- Holds a wheel bearing's inner ring on the end of a rail cart's axle.
- Datum: outer face of the inner ring.
- The ring's bore is 50 mm. The axle's end lies 1 mm below the ring's face and has an M12 thread on its axis.
- An M12 bolt with a spring washer, 21 mm across, pulls the part inward with about 30 kN. Bolt head and spring washer together stand 10 mm high.
- A cover closes the space: 80 mm bore, floor 25 mm from the datum.
- It turns with the axle, in grease.
- Yearly need: 240.

The bolt pulls at the centre and the ring pushes back at the rim, so this is a small plate in bending. Thickness matters most.

The outside is 62 mm, which covers a band about 5 mm wide on the ring's face. Across a diameter the moment is 30 kN x (28 - 8.3) mm / π = 188 N m. With a 13.5 mm hole and 12 mm thickness the section modulus is 1,164 mm³, giving 160 MPa. At 8 mm it would be about 360 MPa, roughly the yield of C45.

Twelve millimetres plus the 10 mm of bolt head and spring washer leaves 3 mm to the cover. The part is turned and parted from C45 bar, then faced so both sides are parallel. All edges have a 0.5 mm chamfer. It is a plain ring, so it can go on either way round.

CAD program (CadQuery, mm):

```python
"""End washer."""

import cadquery as cq

CLEAR = {4: 4.5, 5: 5.5, 6: 6.6, 8: 9, 12: 13.5, 16: 18}  # clearance holes by thread
END_WASHER_D = 62
END_WASHER_T = 12
END_BOLT = 12


def ring(bore, outside, high, edge=0.5):
    return (
        cq.Workplane("XY")
        .circle(outside / 2)
        .circle(bore / 2)
        .extrude(high)
        .edges("%CIRCLE")
        .chamfer(edge)
    )


result = ring(CLEAR[END_BOLT], END_WASHER_D, END_WASHER_T)
```
